The rod of an oil damper for a quad carries the piston at its foot and the upper mounting at its head. Heights are from the shoulder that the piston stack bears on.

- Below: a stack with 6.1 mm holes, 13.95 mm deep, then an M6 nut 5.2 mm high. Thin valve discs lie 11.1 to 12.3 mm down and must not sit on thread.
- Middle: runs in a 10.0 mm guide bore and a 10 mm lip seal, which are fitted from the top end.
- Above: a washer, 8.4 mm bore and 2 mm thick, rests at 94 mm. Then come an M8 × 1 nut, 6.8 mm high, and 14 mm of thread in the upper mounting, jammed with 15 N m.
- Loads: 2,500 N pull; about 9.4 kN on the washer from jamming.
- Mud and spray above the seal. 200,000 a year.

The seal's life hangs on the running surface, so the rod is C45 steel, turned, induction hardened and ground to 9.94 mm. Hard chrome of 0.02 mm brings it to 9.98 mm, and it is polished to Ra 0.2 after plating.

The lower stem is 6 mm and 20 mm long. Its thread covers only the last 7 mm, so the discs sit on plain steel. The pull puts 2,500 / 20.1 = 124 MPa on the thread's section.

The M8 thread passes the guide with 1 mm a side. Behind it a slight cone, 1 mm long, rises from 9.64 mm to full size and takes the seal's lips off a fitting sleeve. The free lips measure about 9.44 mm and would catch on the cone's 9.64 mm edge, so the sleeve must cover thread and shoulder while the seal passes. It stays under 10 mm outside, to let the guide over it too. I keep the cone shallow because the washer needs the shoulder: 0.62 mm of width remains, or 17.6 mm², and 9.4 kN on it is about 535 MPa. C45 bears about 700 MPa. A deeper cone would use up that margin.

Overall length is 136.8 mm, with 0.8 mm chamfers at both tips.

The part in CadQuery (millimetres):

```python
"""Piston rod. z = 0 is its lower tip; the shoulder that the piston stack bears on is at z = 20."""

import cadquery as cq

TUBE_D = 32
TUBE_END_X = 141
MOUTH_D = 29.4
RIM_T = (TUBE_D - MOUTH_D) / 2
SEAT_X = 216.5
SPIGOT_H = 2
TOP_THREAD = 8
TOP_ENGAGED = 14
LOCK_NUT_H = 6.8
WASHER_T = 2
BUMP_SEAT_X = TUBE_END_X - RIM_T
CLOSER_T = 2
CLOSER_X = BUMP_SEAT_X - CLOSER_T
GUIDE_H = 18
GUIDE_X = CLOSER_X - GUIDE_H
STEM_D = 6
TOPOUT_L = 9
TOPOUT_SQUEEZE = 1  # under the lowest preload; 2 under the highest, and 3.5 when a dropping wheel pulls with 2 kN
SHOULDER_X = GUIDE_X - TOPOUT_L + TOPOUT_SQUEEZE
STEM_L = 20
ROD_D, ROD_X = 9.94, SHOULDER_X - STEM_L
ROD_L, TOP_L = SEAT_X - SPIGOT_H + TOP_ENGAGED - ROD_X, WASHER_T + LOCK_NUT_H + TOP_ENGAGED
ROD_TIP = 0.8
ROD_LEAD = 0.15
ROD_LEAD_L = 1

stem, r, top, shoulder = STEM_D / 2, ROD_D / 2, TOP_THREAD / 2, ROD_L - TOP_L  # M6 at the piston, M8 x 1 at the top
rod = (
    cq.Workplane("XZ")
    .polyline([
        (0, 0), (stem - ROD_TIP, 0), (stem, ROD_TIP), (stem, STEM_L), (r, STEM_L),
        (r, shoulder - ROD_LEAD_L), (r - ROD_LEAD, shoulder), (top, shoulder),
        (top, ROD_L - ROD_TIP), (top - ROD_TIP, ROD_L), (0, ROD_L),
    ])
    .close()
    .revolve(360, (0, 0, 0), (0, 1, 0))
)

result = rod
```
